This scissor arm of a lift table takes the thrust of a hydraulic ram. In mm from its centre pivot, x runs up the arm and y toward its upper edge.
- Bushes: 28 outside at x -425, 34 outside at x 425. A 25 pin is pressed in at x 0.
- A box bar, 100 along the arm and 50 high, is welded to its inner face at x -325, y 0. The welding jig holds the arm by a 22 peg at x -335, y 0. A plug is then welded into the peg's hole from the arm's outer face, so that no salt water gets into the bar.
- The ram gives 27 kN: 9.81 x 4.86 / 2 = 23.8 for 1000 kg, the rest for the table. At x -303, y -68 that is 25.5 kN toward the foot and 8.8 kN downward, square to the arm. The foot pin pushes up with 3.9 kN.
- It runs in a slot 34 wide, with a shim on each face.
- 25,000 lifts; road salt.
- 1000 a year.

The ram pushes 68 mm below the arm's line, so it bends the arm as well as pulling it. The worst section is at the bar's inboard edge, x -275: 25.5 x 68 + 3.9 x 150 - 8.8 x 28 = 2070 Nm. A plate 70 wide and 30 thick has 24.5 cm3, which gives 85 N/mm2, and the thrust adds 12. At 15 thick the sum would be near 200, too much beside the bar's welds for 25,000 lifts. Thirty also leaves 2 mm on each face for the shims.

The arm is plasma cut from S355, which welds well. Its ends narrow to noses of 24 radius, leaving 10 mm of metal round the 28 bore and 7 mm round the 34. The 22 mm jig hole lies on the middle line, where bending stress is least, and inside the bar's outline.

The pivot bores are reamed in line after welding, because heat moves them. The arm is then powder coated.

CAD program (OpenSCAD, mm):

```openscad
// Lower outer arm.

$fn = 96;

ARM_L = 850;
ARM_W = 70;
ARM_NOSE = 24;
ARM_TAPER_AT = 335;
ARM_HEEL_AT = 408;
RAM_ARM_T = 30;
HALF = ARM_L / 2;
PIN_D = 25;
BUSH_D = 28;
FRONT_BUSH_D = 34;
JIG_HOLE = 22;
LOW_PLUG_AT = [-335, 0];
eps = 0.01;

// A flat piece of the 2D outline, centred on z = 0, with holes [x, y, diameter].
module plate(t, holes = []) {
    difference() {
        linear_extrude(t, center = true) children();
        for (h = holes)
            translate([h[0], h[1], 0])
                cylinder(d = h[2], h = t + 2 * eps, center = true);
    }
}

// All eight arms have one outline; x runs from the lower pin to the upper.
module arm(t, holes = []) {
    edge = ARM_W / 2;
    plate(t, holes)
        hull() {
            polygon([
                [ARM_HEEL_AT, -edge],
                [ARM_TAPER_AT, edge],
                [-ARM_HEEL_AT, edge],
                [-ARM_TAPER_AT, -edge]
            ]);
            for (x = [-HALF, HALF])
                translate([x, 0]) circle(ARM_NOSE);
        }
}

arm(RAM_ARM_T, [
    [-HALF, 0, BUSH_D],
    [LOW_PLUG_AT[0], LOW_PLUG_AT[1], JIG_HOLE],
    [0, 0, PIN_D],
    [HALF, 0, FRONT_BUSH_D]
]);
```
